This part closes the underside of a spinning-cup spray head on a farm drone and carries its motor. Datum: the motor's lower face, on the shaft's axis.

- Motor: 28 mm across, 45 W, with an 8 mm shaft going down. Two M3 × 8 screws from below, 9.5 mm to each side; its threads are 5 mm deep.
- Plastic housing: its lower rim, 48 mm across, ends 2 mm above the datum. Three M3 screws from below on a 38 mm circle.
- A 5 mm feed tube passes down 19 mm off the axis, opposite one of those three screws.
- Cup: turns at 12,000 rpm; its rim is 62 mm across, 58.4 mm inside, and starts 5.5 mm below the datum. Nothing may touch it, and spray should not climb past it to the housing.

The sealed motor can lose its heat only through this part. Crop chemicals wet it constantly. 600 a year.

Heat decides the material. The housing is plastic, so the plate must take the motor's heat and give it to the spray below. Aluminium 6061-T6 does that, anodised against the chemicals. It is round, so I turn it, then drill and countersink it in a jig.

The motor sits in a 28.2 mm recess, 2 mm deep, which centres it on the plate. The cones of the three outer screws centre the plate on the housing. The floor under the motor is 4 mm thick: enough for countersunk heads, and it leaves the M3 × 8 screws 4 mm in the motor's threads.

All heads lie flush, so that spray finds no edges to cling to. The cup's rim turns 1.5 mm below the plate, but outside them: the heads reach 44.8 mm across, and the rim is 58.4 mm inside. The plate spreads to 65 mm across, 1.5 mm beyond the cup all round, so it roofs the rim and keeps spray off the housing. From there it slopes in to 50 mm at the housing's rim. The feed tube has a 5.5 mm hole, the shaft 8.4 mm.

The part in FreeCAD (millimetres):

```python
"""Atomizer plate. The origin is on the shaft's axis, 48 mm above the motor's lower face; z points up."""

import math
import FreeCAD as App
import Part
from FreeCAD import Vector

UP = Vector(0, 0, 1)
CLEAR = {3: 3.4, 4: 4.5, 5: 5.5}  # ISO 273, medium
SINK_D = 6.8  # countersink for ISO 10642 M3


def polar(r, degrees):
    return r * math.cos(math.radians(degrees)), r * math.sin(math.radians(degrees))


def ring(r, count, first=0):
    return [polar(r, first + 360 * k / count) for k in range(count)]


HOUSING_FOOT = -46
MOTOR_FACE = -48
PLATE_FOOT = -52
ATOMIZER_PLATE = [(4.2, PLATE_FOOT), (32, PLATE_FOOT), (32.5, -51.5), (32.5, -49.5), (25, HOUSING_FOOT), (14.1, HOUSING_FOOT), (14.1, MOTOR_FACE), (4.2, MOTOR_FACE)]
ATOMIZER_SCREWS, ATOMIZER_MOTOR_SCREWS, FEED_AT = ring(19, 3, 90), ring(9.5, 2), (0, -19)
FEED_D = 5


def spun(profile):
    """A solid of revolution about z, from (r, z) corners."""
    points = [Vector(r, 0, z) for r, z in profile]
    face = Part.Face(Part.makePolygon(points + points[:1]))
    return face.revolve(Vector(0, 0, 0), UP, 360)


def sink(d, depth):
    """A countersunk hole that starts at the origin and goes up."""
    r = d / 2
    return spun([(0, 0), (SINK_D / 2, 0), (r, SINK_D / 2 - r), (r, depth), (0, depth)])


holes = [sink(CLEAR[3], 6).translated(Vector(x, y, PLATE_FOOT)) for x, y in ATOMIZER_SCREWS + ATOMIZER_MOTOR_SCREWS]
holes.append(Part.makeCylinder((FEED_D + 0.5) / 2, 6, Vector(*FEED_AT, PLATE_FOOT)))

result = spun(ATOMIZER_PLATE).cut(holes)
Part.show(result)
```
